One of three small servo motors at a robot's elbow twists the tool, by way of this pinion and a long shaft. Distances are in mm from the motor's flange.

- The motor's shaft is 22 across, has a shoulder at 8 and ends at 58. Its key is 6 wide and stands 2.5 proud.
- An M8 × 55 screw in the shaft's end, with a washer 28 across and 5 thick, holds the pinion. The washer bears at 90, as on the two neighbouring motors.
- It drives a wheel of module 2 with 54 teeth, 90 away, which lies from 23 to 39.
- Two more wheels, 112 across, turn on that wheel's axis, at 48–64 and 74–90. The pinion must pass them.
- 8.34 N·m rated, 23.3 peak, up to 3,420 rpm, in grease.
- 100 a year.

With 90 mm between centres and 54 teeth on the wheel, the pinion has 36. Its face matches the wheel's 16 mm. Peak torque puts 23.3 / 0.036 = 650 N on a tooth, about 55 MPa at its root, so the width has plenty in hand. I harden 16MnCr5 for wear, and grind the bore afterwards so that the teeth run true.

The odd part is the length. The screw and washer bear 32 mm beyond the shaft's end, so the hub runs on from the shoulder at 8 to 90, 82 mm in all. The other two wheels leave a radius of 34 mm beside them. A hub 36 mm across clears them by 16 mm, and still has 4.2 mm of metal over the keyway.

The bore is one diameter right through, and the keyway is broached along its full length in a single pull. The washer bridges the open end.

The part in CadQuery (millimetres):

```python
"""Twist pinion, along Z. The motor's flange lies at z = 90 here, and its shaft points to +Z."""

import math
import cadquery as cq

LEAD_IN = 0.5
SEAT_PLAY = 0.02  # added to the bore, so that it slides onto the shaft

PILOT_H = 6
SHAFT = 22
KEY_WIDTH, KEY_HIGH = 6, 2.5
KEY_ROOF = SHAFT / 2 + KEY_HIGH + 0.3

PRESSURE_ANGLE = math.radians(20)
BACKLASH = 0.12


def half_tooth(radius, module, teeth):
    """Half the angle that an involute tooth takes at a radius."""
    slope = math.acos(min(1, module * teeth / 2 * math.cos(PRESSURE_ANGLE) / radius))
    return (math.pi * module / 2 - BACKLASH) / (module * teeth) + math.tan(PRESSURE_ANGLE) - PRESSURE_ANGLE - math.tan(slope) + slope


def toothed(sketch, flank, teeth):
    """A wheel's outline from three points (radius, half angle) of a flank, root first; a tooth lies on +X."""
    for k in range(teeth):
        c = k * 2 * math.pi / teeth
        rise = [(r * math.cos(c - a), r * math.sin(c - a)) for r, a in flank]
        fall = [(r * math.cos(c + a), r * math.sin(c + a)) for r, a in reversed(flank)]
        sketch = sketch.lineTo(*rise[0]) if k else sketch.moveTo(*rise[0])
        sketch = sketch.threePointArc(rise[1], rise[2]).lineTo(*fall[0]).threePointArc(fall[1], fall[2])
    return sketch.close()


COVER_BACK = 90
PINION_TEETH = 36
GEAR_MODULE = 2
GEAR_FACE = 16
GEAR_PLANES = {"twist": 113, "bend": 138, "roll": 164}
PINION_ENDS = (COVER_BACK + PILOT_H + 2, GEAR_PLANES["roll"] + GEAR_FACE)
HUB = 36

z0, z1 = PINION_ENDS
gear_z0 = GEAR_PLANES["twist"]
gear_z1 = gear_z0 + GEAR_FACE
pitch = GEAR_MODULE * PINION_TEETH / 2
tip = pitch + GEAR_MODULE
hub = HUB / 2
bore = (SHAFT + SEAT_PLAY) / 2

# every outside corner chamfered
blank = (
    cq.Workplane("XZ")
    .polyline([
        (bore + LEAD_IN, z0),
        (hub - LEAD_IN, z0),
        (hub, z0 + LEAD_IN),
        (hub, gear_z0),
        (tip - LEAD_IN, gear_z0),
        (tip, gear_z0 + LEAD_IN),
        (tip, gear_z1 - LEAD_IN),
        (tip - LEAD_IN, gear_z1),
        (hub, gear_z1),
        (hub, z1 - LEAD_IN),
        (hub - LEAD_IN, z1),
        (bore + LEAD_IN, z1),
        (bore, z1 - LEAD_IN),
        (bore, z0 + LEAD_IN),
    ])
    .close()
    .revolve(360, (0, 0, 0), (0, 1, 0))
)

flank = [(r, half_tooth(r, GEAR_MODULE, PINION_TEETH)) for r in (pitch - 1.25 * GEAR_MODULE, pitch, tip + 0.05)]
gaps = toothed(cq.Workplane("XY", origin=(0, 0, gear_z0)).circle(tip + 1), flank, PINION_TEETH).extrude(GEAR_FACE)

keyway = cq.Workplane("XY", origin=(0, 0, z0)).box(KEY_ROOF, KEY_WIDTH, z1 - z0, centered=(False, True, False))

result = blank.cut(gaps).cut(keyway)
```
